Water enters a firefighting robot through its rear wall. This part joins the pipe inside to a removable hose inlet outside. Yearly need: 60.

Datum: outer face of the 5 mm steel wall, on the pipe's axis, measured outward.
- A stainless pipe, 114.3 × 3 mm, comes through the wall, is welded to it all round inside the hull, and ends at 8 mm.
- The inlet's flange is 152 mm across and 12 mm thick, with a 96 mm bore and a flat face. Four M8 × 25 screws hold it on a 133 mm circle, at 60°, 120°, 240° and 300°.
- An O-ring, 100 × 3 mm, seals between the two.
- Pressure up to 12 bar, which pushes the inlet off with about 10.6 kN. Dragged hoses add 1.3 kN.
- No water may reach the inside of the hull.
- The part stays on the robot for life, in dirty water.

Welded joints to pipe and wall leave only one water seal, outside the hull. That calls for the pipe's own steel, so the pad is stainless 304, turned from hollow bar.

It is a ring 152 mm across, like the flange, and 16 mm thick. From behind, a 114.5 mm socket 8 mm deep takes the pipe's end, and a 3 mm chamfer at its mouth makes room for weld, laid flush before the pipe is slid through the wall. In front, the bore narrows to the flange's 96 mm. A recess 106 mm across and 2.4 mm deep squeezes the 3 mm O-ring and backs it against pressure.

Four M8 threads go through the full thickness; the screws use 13 mm of it. Water that creeps along them behind the pad stops at the weld between pipe and wall. On average each carries 11.9 / 4 = 3 kN. Roughly 5 mm of metal remains between each thread and both the pipe socket and the rim. At the rear face the chamfer leaves only 2.3 mm until weld fills it, but the screws end where it begins.

The part in CadQuery (millimetres):

```python
"""Inlet pad."""

import math
import cadquery as cq

PLAY = 0.2  # room round the pipe, on the diameter
GLAND_DEPTH = 2.4  # for an O-ring of 3
PIPE_D = 114.3
PAD_D = 152
PAD_T = 16
PAD_PCD = 133
Y_BORE = 96
PAD_ANGLES = (60, 120, 240, 300)
PAD_SOCKET = 8
PAD_SEAL = 100


def polar(r, degrees):
    return r * math.cos(math.radians(degrees)), r * math.sin(math.radians(degrees))


PAD_SCREWS = [polar(PAD_PCD / 2, a) for a in PAD_ANGLES]

pad = (
    cq.Workplane("XY")
    .circle(PAD_D / 2)
    .extrude(PAD_T)
    .edges("%CIRCLE")
    .chamfer(0.5)
    .faces(">Z")
    .workplane()
    .cboreHole(Y_BORE, PAD_SEAL + 6, GLAND_DEPTH)
    .faces("<Z")
    .workplane()
    .hole(PIPE_D + PLAY, PAD_SOCKET)
    .faces("<Z")
    .edges(cq.selectors.RadiusNthSelector(0))
    .chamfer(3)
    .faces(">Z")
    .workplane()
    .pushPoints(PAD_SCREWS)
    .hole(8)
)

result = pad
```
